This swing arm holds one hub motor of an indoor delivery robot and lets its wheel follow the floor. Positions are along the robot from the axle (rear positive) and above the floor.

- Pivot at -110, height 47: two flanged plain bushes, 14 outside, 15 long, flanges 20 x 1, between bracket ears 31.7 apart.
- Motor axle at 0, height 82.5: diameter 17, with level flats 14 apart. Its shoulder stops 14.5 outboard of the arm's middle plane. A separate cap clamps the upper flat with M6 screws at ±17.
- Spring, 24 across, pressing down with 251 N at -52, its lower end at height 54.
- Fixed 10 mm tube at +48, with 24 mm rubber rings whose faces lie at 47 and 90. They stop the arm at 4.7 degrees down and 6.3 up.
- Load: 480 N at the tyre, 45 outboard of the middle plane; motor torque 15 N m.
- At rest, stay 30 above the floor.
- 4,800 a year, all alike for left and right.

Everything but the holes lies in one side view: a beam from the pivot, a block under the axle and a tail. So I mill that outline from 6061-T6 at a constant width of 29, which puts the outer face against the axle's shoulder. Inside corners of radius 10 suit a stout cutter.

The pivot bore is 14 H7 right through, for both bushes. With their flanges they fill 31 of the 31.7 between the ears.

The axle's slot is 17.2 wide and 13 deep. The axle stands 1 proud, so the cap clamps the axle and not the arm. Two M6 threads, 16 deep, flank it.

The beam is 24 high. A 25 mm pocket, 5 deep, centres the spring and leaves 19 under it. The offset load twists that section with 480 x 0.045 = 22 N m, about 9 MPa.

The tail is 10 thick. Its 17 mm hole clears the tube as the arm swings, yet is small enough to land on the 24 mm rings. The part is symmetrical, so it fits either side.

The model, in CadQuery:

```python
"""Wheel carrier. The swing arm, drawn at its own y and z in the robot."""

import math
import cadquery as cq

SIDES = (-1, 1)
DRILL_POINT = 118
WHEEL_D = 165
AXLE_Z = WHEEL_D / 2
AXLE_D = 17
AXLE_FLATS = 14
CASTOR_H = 95
MAIN_Z = CASTOR_H
PIVOT_Y = -110
PIVOT_Z = 47
CARRIER_W, CARRIER_BEAM, CARRIER_HALF, CARRIER_ROUND, CARRIER_CHAMFER = 29, 24, 25, 10, 0.5
TAIL_Z, TAIL_T, TAIL_ROOT, TAIL_END, TAIL_HOLE, TAIL_HOLE_Y = 61, 10, 34, 64, 17, 49  # the carrier's tail plays between two rubber rings on the stop tube
BUSH_D = 14
CAP_SCREW_Y = 17
CAP_Z = AXLE_Z + AXLE_FLATS / 2
CAP_GAP = 1
SPRING_FITTED = 41
SPRING_Y, SPRING_Z, SPRING_SEAT_D = -52, MAIN_Z - SPRING_FITTED, 25


def tap_drill(d):
    return {3: 2.5, 4: 3.3, 5: 4.2, 6: 5, 8: 6.8}[d]


def blind_hole(d, thread, depth):
    """A tapped blind hole that runs along -z from z = 0 and ends in the drill's point."""
    core = tap_drill(d) / 2
    point = depth + core / math.tan(math.radians(DRILL_POINT / 2))
    return (
        cq.Workplane("XZ")
        .polyline([(0, 0), (d / 2, 0), (d / 2, -thread), (core, -thread), (core, -depth), (0, -point)])
        .close()
        .revolve(360, (0, 0), (0, 1))
    )


CARRIER_Z, CARRIER_BACK, CARRIER_TOP = PIVOT_Z - CARRIER_BEAM / 2, PIVOT_Z + CARRIER_BEAM / 2, CAP_Z - CAP_GAP
AXLE_SLOT = (AXLE_D + 0.2, AXLE_FLATS - CAP_GAP)
CAP_THREAD = (16, 20)


def carrier_side():
    """The beam from the pivot, the block under the axle, and the tail."""
    half, tail = CARRIER_HALF, TAIL_Z + TAIL_T
    return (
        cq.Workplane("YZ")
        .moveTo(PIVOT_Y, CARRIER_BACK)
        .threePointArc((PIVOT_Y - CARRIER_BEAM / 2, PIVOT_Z), (PIVOT_Y, CARRIER_Z))
        .polyline(
            [(-half, CARRIER_Z), (TAIL_ROOT, TAIL_Z), (TAIL_END, TAIL_Z), (TAIL_END, tail), (half, tail),
             (half, CARRIER_TOP), (-half, CARRIER_TOP), (-half, CARRIER_BACK)],
            includeCurrent=True,
        )
        .close()
    )


rounded = [
    (-CARRIER_HALF, CARRIER_Z),
    (TAIL_ROOT, TAIL_Z),
    (CARRIER_HALF, TAIL_Z + TAIL_T),
    (-CARRIER_HALF, CARRIER_BACK),
]
carrier = (
    carrier_side()
    .extrude(CARRIER_W / 2, both=True)
    .edges("|X")
    .filter(lambda e: (round(e.Center().y, 3), round(e.Center().z, 3)) in rounded)
    .fillet(CARRIER_ROUND)
)

bush = cq.Workplane("YZ").center(PIVOT_Y, PIVOT_Z).circle(BUSH_D / 2).extrude(CARRIER_W, both=True)  # H7
carrier = (
    carrier.cut(bush)
    .edges("%CIRCLE")
    .filter(lambda e: e.radius() < BUSH_D / 2 + 1)
    .chamfer(CARRIER_CHAMFER)
)

spring_seat = (
    cq.Workplane("XY", origin=(0, SPRING_Y, SPRING_Z)).circle(SPRING_SEAT_D / 2).extrude(CARRIER_BEAM)
)
tail_hole = (
    cq.Workplane("XY", origin=(0, TAIL_HOLE_Y, TAIL_Z)).circle(TAIL_HOLE / 2).extrude(TAIL_T, both=True)
)
# for the hub axle, 14 across flats
axle_slot = cq.Workplane("XY", origin=(0, 0, CARRIER_TOP)).rect(40, AXLE_SLOT[0]).extrude(-AXLE_SLOT[1])
carrier = carrier.cut(spring_seat).cut(tail_hole).cut(axle_slot)

for s in SIDES:
    carrier = carrier.cut(blind_hole(6, *CAP_THREAD).translate((0, s * CAP_SCREW_Y, CARRIER_TOP)))

result = carrier
```
